At the tip of each arm a drone carries a white light that must be seen from ahead and from the sides. We need its cover, which also holds the circuit board. Rain, cold to -20 °C and knocks during transport are normal.

The cover closes the end of an aluminium clamp, 46 mm outside and 40 mm inside. The bore is free for 12 mm from its mouth. Two M3 screws come through the clamp's wall from opposite sides, 5.5 mm behind the mouth, and their tips reach 3 mm into the bore. Threadlocker is the rule for screws in tapped metal.

The board is 32 mm in diameter and 1.6 mm thick, and its LEDs face outwards. It goes in from behind and is held by two 2.2 x 6.5 mm tapping screws, 22 mm apart. It takes 0.6 W from a pair of 1.4 mm leads. The yearly number is 1,200.

Knocks and cold point to polycarbonate, and an opal grade spreads the light of a few LEDs over the whole cover. It is injection moulded, because dome, plug and screw bosses then come in one piece.

An 11 mm long plug, 39.6 mm across, enters the clamp with 0.4 mm of play. The screw tips stand in two 3.1 mm holes, drilled after moulding so that the tool needs no side cores. Liquid threadlocker would crack the polycarbonate round them, so these two screws must have a dry nylon patch instead. The dome has twelve facets and stands 21 mm out.

Inside, the room narrows steadily from 35.6 mm across at the open end, so the core draws straight out and the board passes. Two 5 mm bosses with 1.8 mm pilot holes take the board's screws and seat it 5 mm in front of the clamp's mouth. The bosses are 13.2 mm long and end inside the sloping roof; at 13 mm the inner edge of each would stop 0.17 mm short of it, a slit that no straight core can form. A hollow tab, 22 mm wide, extends to one side, 40 mm from the axis.

CAD program (CadQuery, mm):

```python
"""Lens."""

import math

import cadquery as cq

TUBE_D = 40
POD_TO = 52
LENS_SCREW_X = 46.5
LENS_FACETS, LENS_ROWS = 12, ((0, 21.8), (6, 21.4), (15, 18.2), (21, 10.5))  # height, radius
LENS_ROOM = ((17.8, -11), (17.6, 0), (17.4, 6), (14.8, 14), (8, 18.5))  # radius, height
LENS_TAB, LENS_TAB_W, LENS_TAB_H, LENS_WALL, LENS_PLAY, LENS_HOLE = 40, 22, 9, 2, 0.4, 3.1
LIGHT_Z = 5
LIGHT_SCREW_Y = 11
LIGHT_BOSS = 5
SIDES = (-1, 1)


def outline(points, r):
    """A closed outline, with its corners at the far +x end rounded."""
    return cq.Sketch().polygon([*points, points[0]]).vertices(">X").fillet(r).reset()


def lens_outside():
    """Dome and tab, without the plug. The axis is z, the clamp's mouth lies at z = 0, and the tab points along +x."""
    rows = [
        cq.Workplane("XY", origin=(0, 0, z))
        .transformed(rotate=(0, 0, 180 / LENS_FACETS))
        .polygon(LENS_FACETS, 2 * r)
        .val()
        for z, r in LENS_ROWS
    ]
    dome = cq.Workplane(obj=cq.Solid.makeLoft(rows, True))
    w = LENS_TAB_W / 2
    tab = outline([(15, -w), (LENS_TAB, -w + 2), (LENS_TAB, w - 2), (15, w)], 5)
    return dome.union(cq.Workplane("XY").placeSketch(tab).extrude(LENS_TAB_H, taper=3))


def lens_blank():
    w, end = LENS_TAB_W / 2 - LENS_WALL - 0.5, LENS_TAB - LENS_WALL
    pocket = outline([(15, -w), (end, -w + 1.5), (end, w - 1.5), (15, w)], 3).circle(TUBE_D / 2 + 0.4, mode="s")
    lens = lens_outside().cut(
        cq.Workplane("XY").placeSketch(pocket).extrude(LENS_TAB_H - LENS_WALL, taper=3)
    )

    plug_r, plug_h = (TUBE_D - LENS_PLAY) / 2, -LENS_ROOM[0][1]
    plug = cq.Solid.makeCone(
        plug_r, plug_r - plug_h * math.tan(math.radians(0.6)), plug_h, cq.Vector(0, 0, 0), cq.Vector(0, 0, -1)
    )
    room = (
        cq.Workplane("XZ")
        .polyline([(0, LENS_ROOM[0][1]), *LENS_ROOM, (0, LENS_ROOM[-1][1])])
        .close()
        .revolve(360, (0, 0), (0, 1))
    )
    lens = lens.union(cq.Workplane(obj=plug)).cut(room)

    for side in SIDES:
        boss = cq.Solid.makeCone(
            LIGHT_BOSS / 2 - 0.2, LIGHT_BOSS / 2, 13.2, cq.Vector(0, side * LIGHT_SCREW_Y, LIGHT_Z)
        )  # ends inside the roof all round, and within the dome's facets
        lens = lens.union(cq.Workplane(obj=boss))
    screws = (
        cq.Workplane("XY", origin=(0, 0, LIGHT_Z))
        .pushPoints([(0, side * LIGHT_SCREW_Y) for side in SIDES])
        .circle(1.8 / 2)
        .extrude(7)
    )
    return lens.cut(screws)


result = lens_blank().cut(
    cq.Workplane("XZ", origin=(0, 0, LENS_SCREW_X - POD_TO)).circle(LENS_HOLE / 2).extrude(TUBE_D, both=True)
)
```
